The hub turns a pipetting arm's shaft while the shaft slides through it. Zero is the lower face of the lower bearing, z upward.

Two bearings, 15 × 28 × 7 mm, stand together at z 0 to 14. Above them the hub passes a 25 mm bore up to z 32. A toothed pulley with a 23 mm bore sits at z 33 to 50, with an M4 set screw at z 36.5 and, a quarter turn from it at the same height, a tapped M3 hole for a second one. The 10 mm shaft runs in a ball spline nut, 19 mm across and 30 long, whose top is level with the pulley's; a keyway 3 mm wide in its side is centred at z 35. A deck lies at z 52, and a screw head on the lift comes up to z −3.8.

Torque peaks at 1.1 N m. A push on the raised arm puts 130 N sideways on the nut's middle. No play is allowed. We need 200 a year.

The hub joins three fits on one axis: bearings, pulley and spline nut. Turned brass suits these thin, accurate walls. The bearing seat is 15.01 mm, a light press. A shoulder rests on the upper inner ring, and a circlip groove under the lower one holds the pair.

The nut sits in a 19.03 mm bore, 30 deep, and is bonded. At 1.1 N m the bond sees 1.1 / 0.0095 / 1,790 mm² = 0.065 MPa. A 3.4 mm cross hole at z 36.5 lets a set screw through into the keyway as a second hold. A quarter turn away, a flat 0.5 mm deep takes the pulley's own screw.

The body is 24.4 mm, 0.3 clear inside the 25 mm bore. Below the nut an 11 mm bore clears the shaft by 0.5 mm a side. The 130 N bends the hub most at the upper bearing: 130 × 24.5 mm, from that bearing's middle, over a 15/11 mm tube is about 13.5 MPa.

The model, in CadQuery:

```python
"""Swing hub. The ball spline's nut is bonded in it, and a set screw through the pulley stands in the nut's keyway.
Drawn at its height in the machine: the lower bearing's lower face, the brief's zero, is at z = 228 (HUB_SHOULDER)."""

import cadquery as cq

CLEAR = {2.5: 2.9, 3: 3.4, 4: 4.5, 5: 5.5, 6: 6.6}
SHAFT_D = 10
SWING_BORE = 15
SWING_BEARING_W = 7
TIGHT, LOOSE = 0.005, 0.01  # on a shaft's radius: k5 under a bearing, g6 under a pulley
HOUSING_H = 26
HOUSING_LIP = 2
SHOULDER_BORE = 25
FLAT = 0.5
PULLEY_W = 10
PULLEY_BOSS = 7
ARM_PLATE_Z = 252
SWING_PULLEY_Z = 268
SPLINE_NUT = (19, 30)
HUB_TOP = SWING_PULLEY_Z + PULLEY_W
HUB_SEAT = 23
SWING_SCREW_Z = SWING_PULLEY_Z - PULLEY_BOSS / 2
CIRCLIP = (18.5, 14.3, 1)

HUB_SHOULDER = ARM_PLATE_Z - HOUSING_H + HOUSING_LIP

r, bore, seat, (_, groove, clip) = SWING_BORE / 2 + TIGHT, SHAFT_D / 2 + 0.5, HUB_SEAT / 2 - LOOSE, CIRCLIP
foot, shoulder, pulley_z, floor = HUB_SHOULDER - 3.5, HUB_SHOULDER + 2 * SWING_BEARING_W, SWING_PULLEY_Z - PULLEY_BOSS, HUB_TOP - SPLINE_NUT[1]
body, nut_r = SHOULDER_BORE / 2 - 0.3, (SPLINE_NUT[0] + 0.03) / 2

profile = [
    (bore, foot),
    (r - 0.5, foot),
    (r, foot + 0.5),
    (r, HUB_SHOULDER - clip - 0.1),
    (groove / 2, HUB_SHOULDER - clip - 0.1),
    (groove / 2, HUB_SHOULDER),
    (r, HUB_SHOULDER),
    (r, shoulder),
    (r + 1.5, shoulder),
    (r + 1.5, shoulder + 2),
    (body - 0.3, shoulder + 2),
    (body, shoulder + 2.3),
    (body, pulley_z),
    (seat, pulley_z),
    (seat, HUB_TOP - 0.5),
    (seat - 0.5, HUB_TOP),
    (nut_r + 0.4, HUB_TOP),
    (nut_r, HUB_TOP - 0.4),
    (nut_r, floor),
    (bore, floor),
]
hub = cq.Workplane("XZ").polyline(profile).close().revolve(360, (0, 0, 0), (0, 1, 0))

screw_hole = cq.Workplane("YZ", origin=(0, 0, SWING_SCREW_Z)).circle(CLEAR[3] / 2).extrude(HUB_SEAT / 2)
flat = cq.Workplane("XY", origin=(0, HUB_SEAT / 2 - FLAT, pulley_z)).box(
    2 * HUB_SEAT, HUB_SEAT / 2 + FLAT, PULLEY_BOSS + 1, centered=(True, False, False)
)

result = hub.cut(screw_hole).cut(flat)
```
